Above the removable rear hatch of a hot-air duct, a fixed piece has to close the gap and carry the rear ends of three outlet screens.

Datum: the duct's top level, its middle, and the inner face of its rear. The side walls stand 1360 apart inside. Each has a rear flange 27 wide, pointing outward, for spot welding. The hatch's top edge is 142 below datum. A strip that backs this joint will be spot welded inside along our lower edge. Trays slide out underneath, the highest of them 167 below datum.

The screens lie on top. Their M6 screws come down 14 forward of the rear's inner face, at 170, 320 and 660 to both sides of the middle. They weigh about 100 N on this end, and the air lifts them by about as much. Air up to about 125 °C. 100 a year.

It needs an upright face to close the rear and a level ledge for the screens, so it is one sheet with its top edge folded inward. At 125 °C paint would suffer, so it is 304, 1.52 thick.

The face is 141 high and ends 1 mm above the hatch, well clear of the trays. It is 1414 wide, so it laps both side flanges fully for spot welding. As an upright strip 141 deep, it hardly notices 100 N up or down.

The fold is 27 deep and only 1358 wide, so it enters between the side walls with 1 mm to spare at each end. Its six 8.7 mm holes take pressed-in M6 nuts, because the sheet is too thin to tap. At 14 in, they lie about in the middle of the ledge.

One laser cut and one fold make it.

CAD program (CadQuery, mm):

```python
"""Duct header. y runs up from the middle of the face's height, so the duct's top level is y = HEADER_H / 2; z runs out of the duct from the rear's inner face."""

import cadquery as cq

HEIGHT = 2000
THIN = 1.52
PLATE = 4.76
CLINCH_HOLE = {4: 5.4, 6: 8.7}
RAIL = 50.8
SIDE_RAIL_Z = 995
DECK_Z = SIDE_RAIL_Z + RAIL / 2
DECK_TOP = DECK_Z + PLATE
DUCT_W, DUCT_L, DUCT_FLANGE, DUCT_TOP = 1360, 1196, 27, HEIGHT - 8
DUCT_H = DUCT_TOP - DECK_TOP
DUCT_WALL_W = DUCT_W + 2 * DUCT_FLANGE
HATCH_H = 824
HEADER_H = DUCT_H - HATCH_H - 2
SCREENS, SCREEN_PITCH, SCREEN_SCREW_U, SCREEN_SCREW_V = 3, 490, 170, DUCT_L / 2 - 14


def spread(count, pitch):
    """Even places about 0."""
    return [(k - (count - 1) / 2) * pitch for k in range(count)]


def duct_end(h):
    """A wall from z = 0 outward, whose top edge is folded in between the side walls to carry the screens."""
    top = h / 2
    folded = (
        cq.Workplane("YZ")
        .polyline([
            (-top, 0),
            (top - THIN, 0),
            (top - THIN, THIN - DUCT_FLANGE),
            (top, THIN - DUCT_FLANGE),
            (top, THIN),
            (-top, THIN),
        ])
        .close()
        .extrude(DUCT_W / 2 - 1, both=True)
        .edges("|X and >Y and >Z").fillet(2 * THIN)
        .edges(cq.selectors.NearestToPointSelector((0, top - THIN, 0))).fillet(THIN)
    )
    wall = (
        cq.Workplane("XY")
        .center(0, -2.5)
        .rect(DUCT_WALL_W, h - 5)
        .extrude(THIN)
    )
    screws = (
        cq.Workplane("XZ")
        .pushPoints([
            (x + side * SCREEN_SCREW_U, SCREEN_SCREW_V - DUCT_L / 2)
            for x in spread(SCREENS, SCREEN_PITCH)
            for side in (-1, 1)
        ])
        .circle(CLINCH_HOLE[6] / 2)
        .extrude(h, both=True)
    )
    return folded.union(wall).cut(screws)


result = duct_end(HEADER_H)
```
